In a small toy gearbox, the motor lies at right angles to the wheel axle. This gear takes the motor's turn round the corner and passes it on.

All distances along the axle are from the toy's centre plane, in mm:
- It turns freely on a plain stretch of a 2.0 steel axle, which itself turns more slowly. To get there, the gear is threaded over an end knurled to 2.1.
- Motor pinion: acetal, 10 teeth, module 0.5, shifted +0.3. Its axis crosses the axle's line at 7.8, and its teeth lie 8.4 to 12.6 from the axle.
- Next gear: acetal, 36 teeth, module 0.5, shifted −0.3, 11.5 from the axle, teeth from 6.9 to 9.3. Its 2.0 pin runs past at the same centre distance.
- Both steps reduce 3.6 to 1.
- Neighbouring hub ends at 6.35; housing wall at 12.7, with a backing rib at 12.5 behind the motor pinion.
- Motor: 8,250 rpm, 2.7 mN m stalled.
- Greased, closed housing; 200,000 a year.

Both mating gears are acetal, so this one is nylon: unlike plastics wear less on each other. Injection moulding forms both sets of teeth at once and in line.

The 36 crown teeth stand on a disc 1.2 thick. They are 1 long, from radius 8.9 to 9.9, and their flanks open outward to suit the pinion's involute. Teeth further out would soon meet the neighbouring pin, whose surface is 10.5 from the axle; the disc, at 9.95, clears it by 0.55.

A ten-tooth pinion grows from the disc and reaches 6.5, covering the full width of the next gear. At stall it carries 2.7 × 3.6 = 9.7 mN m, or about 3.9 N at its pitch radius of 2.5.

The motor pinion pushes the crown outward. The disc's back lies 0.2 from the backing rib, which limits how far it can bend out of mesh.

The bore is 2.15, to pass the knurl and run free. The gate sits in a pit 0.5 deep, so its stub can't rub on the housing.

CAD program (CadQuery, mm):

```python
"""Crown gear."""

import math
import cadquery as cq

SHUT_OFF = 3  # degrees: draft of the gate's pit
MODULE, PINION, GEAR, SHIFT, BACKLASH = 0.5, 10, 36, 0.3, 0.06
STAGE = GEAR / PINION
GEAR_HUB = 6
RUNNING_BORE = 2.15
LEAD_IN = 0.3
MOTOR_Y = 7.8
CROWN_Y = (6.5, MOTOR_Y + 2.25, MOTOR_Y + 3.3, 12.3, 12.55)  # pinion, tooth tips, disc from and to, hub
CROWN_R = (8.9, 9.9)
GATE_R, GATE_PIT = 2.6, (1.8, 0.5)  # the gate is sunk under the hub's thrust face: its distance from the axis, then the pit's diameter and depth


def tooth_angle(teeth, shift, r):
    """Half the angle that an involute tooth covers at radius r."""
    pressure, pitch = math.radians(20), MODULE * teeth / 2
    at = math.acos(min(pitch * math.cos(pressure) / r, 1))
    thick = MODULE * (math.pi / 2 + 2 * shift * math.tan(pressure)) - BACKLASH / 2
    return thick / (2 * pitch) + math.tan(pressure) - pressure - math.tan(at) + at


def gear_outline(teeth, shift, z):
    """Involute teeth at height z, one of them on +x."""
    pitch = MODULE * teeth / 2
    root, tip = pitch + MODULE * (shift - 1.25), pitch + MODULE * (shift + 1)
    start = max(root, pitch * math.cos(math.radians(20)))
    middle = (start + tip) / 2

    def at(r, way, k):
        angle = 2 * math.pi * k / teeth + way * tooth_angle(teeth, shift, r)
        return r * math.cos(angle), r * math.sin(angle)

    outline = cq.Workplane("XY", origin=(0, 0, z)).moveTo(*at(root, -1, 0))
    for k in range(teeth):
        if k:
            outline = outline.lineTo(*at(root, -1, k))
        outline = (
            outline.lineTo(*at(start, -1, k))
            .threePointArc(at(middle, -1, k), at(tip, -1, k))
            .lineTo(*at(tip, 1, k))
            .threePointArc(at(middle, 1, k), at(start, 1, k))
            .lineTo(*at(root, 1, k))
        )
    return outline.close()


def gate_pit(face):
    """In a hub whose face lies at that z."""
    d, depth = GATE_PIT
    widening = depth * math.tan(math.radians(SHUT_OFF))
    return cq.Workplane(obj=cq.Solid.makeCone(d / 2, d / 2 + widening, depth, cq.Vector(GATE_R, 0, face - depth), cq.Vector(0, 0, 1)))


def crown_tooth():
    """One tooth of the crown: its flanks open with the radius, as the pinion's involute asks."""
    rings = []
    for r in CROWN_R:
        rolling = r / STAGE
        slope = math.tan(math.acos(MODULE * PINION / 2 * math.cos(math.radians(20)) / rolling))
        half = math.pi * r / GEAR - rolling * tooth_angle(PINION, SHIFT, rolling) - BACKLASH
        width = lambda y: half + (y - MOTOR_Y - rolling) * slope
        tip, foot = CROWN_Y[1], CROWN_Y[2]
        points = [(r, -width(tip), tip), (r, width(tip), tip), (r, width(foot), foot), (r, -width(foot), foot)]
        rings.append(cq.Wire.makePolygon([cq.Vector(*p) for p in points], close=True))
    return cq.Solid.makeLoft(rings, True)


start, _, disc, back, end = CROWN_Y
pinion = gear_outline(PINION, SHIFT, start).extrude(disc - start).rotate((0, 0, 0), (0, 0, 1), 180 / PINION)
plate = cq.Workplane("XY", origin=(0, 0, disc)).circle(CROWN_R[1] + 0.05).extrude(back - disc)
hub = cq.Workplane("XY", origin=(0, 0, back)).circle(GEAR_HUB / 2).extrude(end - back)

blank = (
    pinion.union(plate)
    .union(hub)
    .faces("<Z")
    .workplane(origin=(0, 0, 0))
    .hole(RUNNING_BORE)
    .edges("%CIRCLE")
    .edges(cq.selectors.RadiusNthSelector(0))
    .chamfer(LEAD_IN)
    .cut(gate_pit(end))
)

tooth = crown_tooth()
teeth = cq.Workplane("XY").polarArray(0, 0, 360, GEAR).eachpoint(lambda loc: tooth.moved(loc))

result = blank.union(teeth)
```
